A door latch needs a housing in the door's 25.4 mm edge bore that guides the bolt and ties the latch's case to its front plates. Distances are from the knob spindle's axis toward the door's edge. The bolt's rear guide is 20 mm in diameter and runs forward to 56.8 mm. The case ends in two hooks, 1.2 mm thick, at 27.3 to 28.5 mm, which reach 10.1 mm from the bolt's axis. A backing plate lies at 56.8 to 58 mm, with two opposite notches 8.1 mm wide; the faceplate starts at 58.8 mm. The hooks stand a quarter turn from the notches; along the line through the notches, each runs from 2.6 mm on one side of the bolt's axis to 7.2 mm on the other. The case and bolt are assembled first, and this part slides over them from the front. A shove on the door presses the bolt's rear sideways with about 500 N, and a push on the bolt's end loads the hooks rearward with 200 N. Damp air; 300,000 a year.

One drawn shell can guide the bolt and make both joints without screws. I draw it in stages from DC01, trim and pierce it, and zinc plate it. It is 22 mm outside with a 0.8 mm wall, which leaves 0.2 mm round the bolt's guide and passes the edge bore easily.

The rear end stays open until the shell is over the case. Then its rim is rolled in to a 2.2 mm corner behind the hooks, so a rearward push lands on a continuous ring. In front of the hooks, the edges of two pierced windows are pressed in by 0.9 mm, which traps the hooks from both sides.

At the front, two tabs, 8 mm wide, pass through the backing plate's notches and fold outward over it. They fill the 0.8 mm gap behind the faceplate, so the joint adds no length.

The model, in CadQuery:

```python
"""Barrel. Built about Z, which is the bolt's way; its tabs lie along X."""

import cadquery as cq

BACKSET = 60
BARREL_T = 0.8
FACE_T = 1.2
BACK_T = 1.2
BARREL_R, BARREL_X, BARREL_EDGE = 11, 25.5, 2.2
FOLD_HALF, FOLD_R = 4, 13.2  # the barrel's tabs
WINDOW_X, WINDOW_Y, WINDOW_AT, DENT, DENT_HALF = (32.5, 37), (4, 7.4), 33, 0.9, 12
SHEET = 1.2
HOOK_X = 27.3
FACE_X = BACKSET - FACE_T
BACK_X = FACE_X - BARREL_T - BACK_T
BARREL_IN = BARREL_R - BARREL_T
SEAT_X = HOOK_X + SHEET


def sector(radii, heights, middle, half):
    return (
        cq.Workplane("XZ")
        .moveTo(sum(radii) / 2, sum(heights) / 2)
        .rect(radii[1] - radii[0], heights[1] - heights[0])
        .revolve(2 * half, (0, 0, 0), (0, 1, 0))
        .rotate((0, 0, 0), (0, 0, 1), middle - half)
    )


rim, top = BARREL_R - BARREL_EDGE, BACK_X + BACK_T
barrel = (
    cq.Workplane("XZ")
    .moveTo(rim - 0.1, BARREL_X)
    .lineTo(rim, BARREL_X)
    .tangentArcPoint((BARREL_R, BARREL_X + BARREL_EDGE), relative=False)
    .lineTo(BARREL_R, FACE_X)
    .lineTo(BARREL_IN, FACE_X)
    .lineTo(BARREL_IN, BARREL_X + BARREL_EDGE)
    .tangentArcPoint((rim, BARREL_X + BARREL_T), relative=False)
    .lineTo(rim - 0.1, BARREL_X + BARREL_T)
    .close()
    .revolve(360, (0, 0, 0), (0, 1, 0))
)

# tabs folded over the backing plate
tabs = cq.Workplane("XY", origin=(0, 0, top)).circle(FOLD_R).circle(BARREL_IN).extrude(FACE_X - top)
barrel = barrel.union(tabs)

for side in (1, -1):
    beside_tabs = (
        cq.Workplane("XY")
        .box(2 * FOLD_R, FOLD_R, BACKSET, centered=(True, True, False))
        .translate((0, side * (FOLD_HALF + FOLD_R / 2), BACK_X))
    )
    barrel = barrel.cut(beside_tabs)

    # the window's edge is staked against the case's hook
    angle = side * (90 - WINDOW_AT)
    barrel = barrel.union(sector((BARREL_IN - DENT, BARREL_IN), (SEAT_X, WINDOW_X[0]), angle, DENT_HALF))
    barrel = barrel.cut(sector((BARREL_R - DENT, FOLD_R), (SEAT_X + BARREL_T, WINDOW_X[0]), angle, DENT_HALF - 4))

window = (
    cq.Workplane("XY")
    .box(WINDOW_Y[1] - WINDOW_Y[0], 2 * FOLD_R, WINDOW_X[1] - WINDOW_X[0])
    .edges("|Y")
    .fillet(0.5)
    .translate((sum(WINDOW_Y) / 2, 0, sum(WINDOW_X) / 2))
)

result = barrel.cut(window)
```
